Motor leads cross a folding joint on our drone, and the metal there would chafe them. Design the lining for the fixed side of the joint.

The datum is the bracket's flat face, on the hole's axis. The hole is 15 mm wide for the first 4 mm, then 10 mm wide for 3 mm more, and opens into a window with a sharp milled edge. Three 2.3 mm leads pass through in one stiff braided sleeve, 6 mm across. The arm swings 90° sideways about a pin 7 mm in front of the face and 11 mm beside the hole, so the sleeve bends over the mouth at every fold. With the arm open, its end stands 0.5 mm from the face, so nothing may stand proud. The joint sees rain and dust. We build 240 of these joints a year.

The sleeve bends over the mouth, so the mouth is what matters. I give it a 3.2 mm radius that opens the 7.5 mm bore to 13.9 mm at the face, almost the full width of the recess. Nylon then covers the hole's edge on every side. The bore leaves it 1.5 mm of play to slide as the arm moves.

The bush is 8.5 mm long in a 7 mm hole, so it reaches 1.5 mm past the window's edge and covers that too. Its inner end is rounded by 0.6 mm. The rim lies flush with the face, clear of the arm.

PA12, sintered and then tumbled smooth, is kind to braid and needs no mould. Both outside diameters are 0.3 mm under their holes, 9.7 and 14.7 mm, which leaves room for adhesive. The shank's wall is 1.1 mm.

The model, in OpenSCAD:

```openscad
// Fold bush.

$fn = 96;

WAY_D = 10;
// a flared bush covers each mouth at the fold
FLARE_D = 15;
FLARE_DEPTH = 4;
FLARE_R = 3.2;
FLARE_BORE = 7.5;
FOLD_BUSH_L = 8.5;
PRINT_FIT = 0.3;

length = FOLD_BUSH_L;

bore = FLARE_BORE / 2;
rim = (FLARE_D - PRINT_FIT) / 2;
shank = (WAY_D - PRINT_FIT) / 2;

// A quarter circle about (x, y), anticlockwise from angle start.
function quarter(x, y, radius, start) =
    let (steps = $fn / 4)
    [for (i = [0:steps])
        let (a = start + 90 * i / steps)
        [x + radius * cos(a), y + radius * sin(a)]];

module bush(foot_in = 0.6, foot_out = 0.3) {
    rotate_extrude()
        polygon(concat(
            quarter(bore + foot_in, -length + foot_in, foot_in, 180),
            quarter(shank - foot_out, -length + foot_out, foot_out, 270),
            [[shank, -FLARE_DEPTH], [rim, -FLARE_DEPTH], [rim, 0]],
            quarter(bore + FLARE_R, -FLARE_R, FLARE_R, 90)
        ));
}

bush();
```
